A full cooler is carried by a loop of 8 mm braided rope at each end, and bare rope cuts into the fingers. This part goes round the bottom of the loop and gives one adult hand, gloved or not, something to hold. The rope's two legs hang 150 mm apart and turn into the level stretch with a bend of 12 mm radius, so 126 mm of it is straight. The rope's cut end has to be threaded through by hand. At worst one person lifts the whole chest by it, with 650 N. It gets wet, salty and sunburnt, and knocks against the chest's side all day. Make 8,000 a year.

The rope brings the load to the grip's two ends, and the grip spreads it over the hand, bending like a beam. At 22 mm thick over a 100 mm palm, 650 N presses with 650 / (22 × 100) = 0.3 MPa, against 0.8 MPa for the bare rope. Each leg pulls down with 325 N about 64 mm from the middle, and each half of the palm pushes up 25 mm from it, which bends the grip with 325 × (64 − 25) = 12,700 N·mm. On the middle's section modulus of 874 mm³ that makes 15 MPa, and the rope's pull along the bore brings it to about 17 MPa. Polypropylene yields at some 30 MPa at room temperature, so the grip holds, with less to spare when it is hot from the sun.

It is 120 mm long, enough for a gloved hand, and ends just before the rope begins to bend. Injection-moulded polypropylene suits the wet and costs little. Plain polypropylene turns brittle in the sun, so it must be a UV-stabilised grade, coloured with carbon black.

The bore is 14 mm in the middle, so an 8 mm rope threads through easily, and opens to 16.2 mm at the ends. That taper lets two cores meet in the middle and pull out either way. The outside also falls away slightly, to 20.6 mm at the ends, so the mould can part round the middle. The wall goes from 4 mm there to 2.2 mm at the ends. All end edges are rounded by 0.8 mm to spare the rope and the fingers.

The part in CadQuery (millimetres):

```python
"""Grip."""

import cadquery as cq

GRIP_L, GRIP_D, GRIP_BORE = 120, 22, 14

end, bore = GRIP_L / 2, GRIP_BORE / 2

grip = (
    cq.Workplane("XZ")
    .polyline([
        (bore, 0),
        (bore + 1.1, -end),
        (GRIP_D / 2 - 0.7, -end),
        (GRIP_D / 2, 0),
        (GRIP_D / 2 - 0.7, end),
        (bore + 1.1, end),
    ])
    .close()
    .revolve(360, (0, 0, 0), (0, 1, 0))
    .faces("<Z or >Z")
    .edges()
    .fillet(0.8)
)

result = grip
```
